The front legs of a 23 kg drone are screwed to this frame. Millimetres: x forward, y from the centreline, z from the ground; aft face at x 401. Inside, the pod is 129 half-wide at z 370, keel 273, crown 524; cubic quarters with handles 0.74 below and 0.62 above.

Leg sockets centre on y ±69, z 325.5, tilted 29°, each with M4 at the centre and on a 34 square. A hard landing brings 338 N and 59 N m a leg. Metal plates, 1 thick, are bonded on both faces to bear the screws. Their window spans y ±30, z 311–341, and a 13 thick battery cable passes it at z 320.5.

A deck rests on the frame at z 362, hatch longerons at z 434 along the walls. The space between must stay open. Keelsons behind brace it fore and aft. We need 150 a year.

The metal plates carry the screws, so the frame's task is to hold them apart, tie them to the pod and keep them from buckling. Plywood, 6 mm thick and cut by laser, does that with little mass and bonds well to both plates and pod.

Each socket gets five holes of 4.5 mm. The M4 screws stand clear of the wood; otherwise 59 N m on four screws at 24 mm radius, about 610 N each, would press on it with 26 MPa.

The window is 54 × 24 mm, 3 mm smaller all round than the plates' window. The battery cable therefore lies on wood at z 314 and not on a thin metal edge.

Below the deck the frame is otherwise full. Above z 362 only a 14 mm horn runs up each wall to the hatch longerons.

The part in CadQuery (millimetres):

```python
"""Leg frame, drawn flat: X is the brief's y, Y is its z, and Z = 0 is the aft face, with Z forward.

Its window is smaller than that of the metal plates (the yokes), so that the battery cable lies on wood.
"""

from math import atan2, cos, radians, sin, tan
import cadquery as cq

LEFT, RIGHT = SIDES = (1, -1)
UPPER, LOWER = 1, -1
SEAM = 0.08  # bond line between the pod's wall and the frame or longerons
POD_ROWS = [
    (-500, 97, 303, 464), (-400, 110, 289, 479), (-300, 118, 281, 486), (-200, 122, 276, 488),
    (-100, 124, 274, 489), (0, 125, 273, 488), (100, 126, 272, 489), (200, 127, 272, 496),
    (300, 129, 272, 510), (400, 130, 272, 525), (500, 130, 273, 535), (600, 128, 275, 535),
    (700, 122, 280, 524), (800, 110, 290, 502), (880, 93, 303, 475), (945, 70, 320, 445),
    (990, 44, 338, 415), (1012, 22, 354, 392), (1020, 7, 365, 376),
]
POD_WIDEST_Z = 370
POD_FULLNESS = {UPPER: 0.62, LOWER: 0.74}  # 0.55 is an ellipse
POD_DRAFT = 1.5
POD_WALL = 0.8
HATCH_Z = 440
SEAL_GAP = 2
FRAME_X, FRAME_THICKNESS = 401, 6
LONGERON = (10, 4)
HATCH_LONGERON_Z = HATCH_Z - SEAL_GAP - LONGERON[1]
TAB_PLAY = 0.2
DECK_Z = 362
LEG_SPLAY = 29
FOOT_Y = 243
FOOT_D = 23
LEG_LENGTH, SOCKET_LENGTH = 384, 50
YOKE_WINDOW = ((-30, 30), (311, 341))
SOCKET_SCREWS = [(y, z) for y in (-17, 17) for z in (-17, 17)]


def quarter(half, end):
    """Bezier points (y, z) of a quarter section, from the crown or keel to the widest line."""
    way = UPPER if end > POD_WIDEST_Z else LOWER
    full = POD_FULLNESS[way]
    return [(0, end), (full * half, end - way * full * half * tan(radians(POD_DRAFT))),
            (half, POD_WIDEST_Z + full * (end - POD_WIDEST_Z)), (half, POD_WIDEST_Z)]


def pod_section(half, keel, crown):
    curves = [[cq.Vector(side * y, z, 0) for y, z in quarter(half, end)][::order] for side, end, order in
              ((LEFT, keel, 1), (LEFT, crown, -1), (RIGHT, crown, 1), (RIGHT, keel, -1))]
    return cq.Wire.assembleEdges([cq.Edge.makeBezier(points) for points in curves])


def pod_rows(inset):
    rows = []
    for k, (x, half, keel, crown) in enumerate(POD_ROWS):
        aft, ahead = POD_ROWS[max(k - 1, 0)], POD_ROWS[min(k + 1, len(POD_ROWS) - 1)]
        lean = atan2(aft[1] - ahead[1], ahead[0] - aft[0])
        step = inset * cos(lean)
        rows.append((x - inset * sin(lean), half - step, keel + step, crown - step))
    return rows


def hull(inset=0):
    """The pod as a solid, so far inside its skin."""
    return cq.Solid.makeLoft([
        pod_section(*size).moved(cq.Location(cq.Plane((x, 0, 0), (0, 1, 0), (1, 0, 0))))
        for x, *size in pod_rows(inset)
    ])


def pod_size(pod, x):
    """Half width, keel and crown at a station."""
    section = pod.intersect(cq.Face.makePlane(600, 600, (x, 0, 400), (1, 0, 0)))
    corners = section.Vertices()
    heights = [corner.Z for corner in corners]
    return max(corner.Y for corner in corners), min(heights), max(heights)


pod = hull(POD_WALL)
halves, keels, crowns = zip(pod_size(pod, FRAME_X), pod_size(pod, FRAME_X + FRAME_THICKNESS))


def frame_outline(rim=0):
    return pod_section(min(halves) - SEAM - rim, max(keels) + SEAM + rim, min(crowns) - SEAM - rim)


def leg_frame(x, side):
    """Z runs up a leg from the middle of its foot."""
    return cq.Location((x, side * FOOT_Y, FOOT_D / 2), (1, 0, 0), side * LEG_SPLAY)


LEG_PIN_Z = LEG_LENGTH - SOCKET_LENGTH / 2

socket_holes = [
    (leg_frame(0, side) * cq.Location((0, y, LEG_PIN_Z + z))).toTuple()[0][1:]
    for side in SIDES for y, z in (*SOCKET_SCREWS, (0, 0))
]

(left, right), (bottom, top) = YOKE_WINDOW
window = cq.Sketch().rect(right - left - 6, top - bottom - 6).vertices().fillet(9)

opening = (
    cq.Sketch()
    .face(frame_outline(14))
    .push([(0, (DECK_Z + 600) / 2)])
    .rect(400, 600 - DECK_Z, mode="i")
    .reset()
)

# A half frame under the hatch, with a horn up each wall.
horn_top = HATCH_LONGERON_Z - TAB_PLAY / 2
cradle = (
    cq.Sketch()
    .face(frame_outline())
    .face(opening, mode="s")
    .push([(0, (horn_top + 600) / 2)])
    .rect(400, 600 - horn_top, mode="s")
    .reset()
    .push(socket_holes)
    .circle(4.5 / 2, mode="s")
    .reset()
    .push([((left + right) / 2, (bottom + top) / 2)])
    .face(window, mode="s")
    .reset()
    .clean()
)

result = cq.Workplane("XY").placeSketch(cradle).extrude(FRAME_THICKNESS)
```
